A tethered river survey boat of 9 kg floats on three hulls, and this is the outer one, needed 300 times a year. It must fit either side of the boat. Measured from the keel at the transom, two crossbars 25.4 mm wide lie on its deck 155 mm up, 366 and 630 mm forward, each held by two 1/4-20 screws 51 mm either side of the centre line; the bought inserts for them are 13 mm in diameter and 16 mm deep. A fin turns on a 1/4-20 thread in the hull's side, 66 mm forward and 76 mm up, and a 50 N side knock can strike it 151 mm below that thread. A bought breather plug needs a 10 mm hole. The hull meets stones, strong sun and cold water, and may be up to 1.3 m long and 160 mm wide.

A closed, hollow shape of this size, 300 times a year, suits rotational moulding, and polyethylene dents where a stiffer plastic would crack. The wall is 3.2 mm and the deck edges are rounded 8 mm so that the melt covers them evenly.

The deck is raised to 155 mm only from about 272 to 729 mm, which gives both crossbars a flat seat; it is lower fore and aft. The four deck inserts are moulded in, each wrapped one wall thick.

For the fin, a short insert in one side would lever on a thin wall. The hull is therefore moulded round a 13 mm rod that runs from side to side. The knock of 50 N × 151 mm then reaches the two sides, 127 mm apart, as 60 N each. A thread at both ends also lets the hull serve on either side. The vent for the breather is near the middle of the raised deck, at 518 mm.

The part in build123d (millimetres):

```python
"""Outrigger."""

import functools
from build123d import *

HULL_WALL = 3.2
HULL_EDGE = 8
DECK_H = 155
DECK_LINE = ((0, 92, 9), (246, 102, 25), (272, DECK_H, 12), (729, DECK_H, 12), (755, 120, 12), (1230, 125, 0))
WATERLINE = ((-0.01, 60, 60), (0.2, 74, 73), (0.48, 73, 82), (0.7, 68, 59), (0.88, 63, 31), (0.97, 52, 19), (1, 26, 15), (1, 0, 0))
LINES = ((0, 970, 0.3, 0.6), (0, 1020, 0.5, 0.8), (13, 1085, 1, 1.1), (10, 1085, 1.06, 1.15), (20, 1085, 0.96, 1.2),
         (58, 1142, 0.99, 0.75), (110, 1215, 1, -0.25), (160, 1204, 1, -0.1))
REAR_X, BAR_PITCH, INSERT_Y = 366, 264, 51
FRONT_X = REAR_X + BAR_PITCH
INSERT_D = 13
INSERT_L = 16
BOSS_FLARE = 1
PIVOT_X = 66
PIVOT_Y = 63.3
PIVOT_H = 76
VENT_X, VENT_D = 518, 10


def corner(sketch, x, y):
    return sketch.vertices().sort_by_distance((x, y, 0))[0]


def turned(profile):
    """A body of revolution about z through (radius, z) points."""
    with BuildPart() as part:
        with BuildSketch(Plane.XZ):
            Polygon(*profile, align=None)
        revolve(axis=Axis.Z)
    return part.part


INSERT_SEATS = [Pos(x, side * INSERT_Y, DECK_H) for x in (REAR_X, FRONT_X) for side in (-1, 1)]
PIVOT = Pos(PIVOT_X, 0, PIVOT_H)


def fair_body():
    """Sides, flared bow and bottom: two mirrored patches, closed by flats."""
    net = [[(share * stem, beam * (full + (fine - full) * fineness), z) for share, full, fine in WATERLINE] for z, stem, beam, fineness in LINES]
    net = [[(-10, *row[0][1:]), *row[1:]] for row in net]
    port = Face.make_bezier_surface(net)
    sides = [port, port.mirror(Plane.XZ)]
    rims = sides[0].edges() + sides[1].edges()
    low, high = (Edge.make_line((x, y, z), (x, -y, z)) for x, y, z in (net[0][0], net[-1][0]))
    keel = Face(Wire([*rims.group_by(Axis.Z)[0], low]))
    top = Face(Wire([*rims.group_by(Axis.Z)[-1], high]))
    aft = Face(Wire([*rims.group_by(Axis.X)[0], low, high]))
    return Solid(Shell([*sides, keel, top, aft]))


@functools.cache
def hull_skin():
    body = fair_body()
    with BuildPart() as skin:
        add(body)
        with BuildSketch(Plane.XZ) as profile:
            Polygon((0, -30), (DECK_LINE[-1][0], -30), *[(x, z) for x, z, _ in reversed(DECK_LINE)], align=None)
            for x, z, radius in DECK_LINE[:-1]:
                fillet(corner(profile, x, z), radius)
        extrude(amount=100, both=True, mode=Mode.INTERSECT)
        decks = [f for f in skin.faces() if f.geom_type in (GeomType.PLANE, GeomType.CYLINDER) and f.center().Z > 20]
        fillet([e for e in skin.edges() if sum(e in f.edges() for f in decks) == 1], HULL_EDGE)
    return skin.part


def insert_profile():
    """The outside of an insert from its closed end up."""
    r = INSERT_D / 2
    return [(0, -INSERT_L), (r - 1, -INSERT_L), (r, 1 - INSERT_L)]


@functools.cache
def hull_cavity():
    """The room in the mould: the skin less the five inserts that stand in it."""
    seat = turned([*insert_profile(), (INSERT_D / 2, 3), (0, 3)])
    with BuildPart() as cavity:
        add(hull_skin())
        with Locations(*INSERT_SEATS):
            add(seat, mode=Mode.SUBTRACT)
        with Locations(PIVOT):
            Cylinder(INSERT_D / 2, 3 * PIVOT_Y, rotation=(90, 0, 0), mode=Mode.SUBTRACT)
    return cavity.part


@functools.cache
def hull_moulding():
    # The melt wraps each insert one wall thick, and flares where it joins the skin
    r, tip, root = INSERT_D / 2 + HULL_WALL, -INSERT_L - HULL_WALL, -HULL_WALL - BOSS_FLARE
    with BuildPart() as boss:
        with BuildSketch(Plane.XZ) as section:
            Polygon((0, 0), (0, tip), (r, tip), (r, root), (r - root, 0), align=None)
            fillet(corner(section, r, tip), HULL_WALL + 1.5)
        revolve(axis=Axis.Z)
    sleeve = turned([(0, -PIVOT_Y), (r - root, -PIVOT_Y), (r, -PIVOT_Y - root), (r, PIVOT_Y + root), (r - root, PIVOT_Y), (0, PIVOT_Y)])
    with BuildPart() as air:
        add(hull_skin())
        offset(amount=-HULL_WALL, kind=Kind.INTERSECTION)
        with Locations(*INSERT_SEATS):
            add(boss.part, mode=Mode.SUBTRACT)
        with Locations(PIVOT * Rot(90, 0, 180)):
            add(sleeve, mode=Mode.SUBTRACT)
    cavity = hull_cavity()
    with BuildPart() as hull:
        add(cavity)
        add(air.part, mode=Mode.SUBTRACT)
        with Locations((VENT_X, 0, DECK_H)):
            Cylinder(VENT_D / 2, 4 * HULL_WALL, mode=Mode.SUBTRACT)
    return hull.part


result = hull_moulding()
```
